Six flat steel links, 6 mm thick with a reamed 14 mm hole at each end, carry the brush deck and the squeegee of a cleaning robot, and each hole needs a bearing on a stainless shoulder screw of 10 mm diameter. The screw's shoulder is 8 mm long between the plate that it is screwed to and its own 16 mm head, and the link must touch neither. The joints swing 16 degrees a few times an hour, stand in spray with detergent and get no grease; if the brush jams against an edge, one joint sees 1,200 N, and 6,000 pieces a year are wanted.

Slow swinging in dirty water without grease calls for a plastic that takes up little moisture and slides on steel. Acetal does both, and is quickly turned from bar. At 1,200 N the pressure is 1,200 / (10 × 7.8) = 15 MPa, which it bears for a short jam.

A flange of 22 × 1.5 mm keeps the link off the plate. The whole bush is 7.8 mm long, so it has 0.2 mm of end play on the 8 mm shoulder. It also stands 0.3 mm out of the link's far side, and so the screw's head rubs on plastic and never on the link.

The outside is 14.09 mm for a press fit, with a tapered tip that leads it into the hole. Pressing closes the bore a little. It is therefore turned to 10.2 mm, and about 0.1 mm of play remains on the screw.

The model, in FreeCAD:

```python
"""Link bush."""

import FreeCAD as App
import Part
from FreeCAD import Vector

BUSH_D = 14
BUSH_FLANGE = (22, 1.5)
PIVOT_D = 10
PIVOT_L = 8


def half_section(*corners):
    """A turned piece's section from its corners, each a diameter and a height."""
    points = [Vector(d / 2, 0, z) for d, z in corners]
    return Part.Face(Part.makePolygon(points + points[:1]))


def flanged_bush(bore, d, long, flange_d, flange_t):
    """Pressed into a reamed hole of d and shut in by its flange; once pressed it has 0.1 of play on a pin of bore."""
    section = half_section((bore + 0.2, 0), (flange_d, 0), (flange_d, flange_t), (d + 0.09, flange_t), (d + 0.09, long - 0.5), (d - 0.6, long), (bore + 0.8, long), (bore + 0.2, long - 0.3))
    return section.revolve(Vector(0, 0, 0), Vector(0, 0, 1), 360)


result = flanged_bush(PIVOT_D, BUSH_D, PIVOT_L - 0.2, *BUSH_FLANGE)
Part.show(result)
```
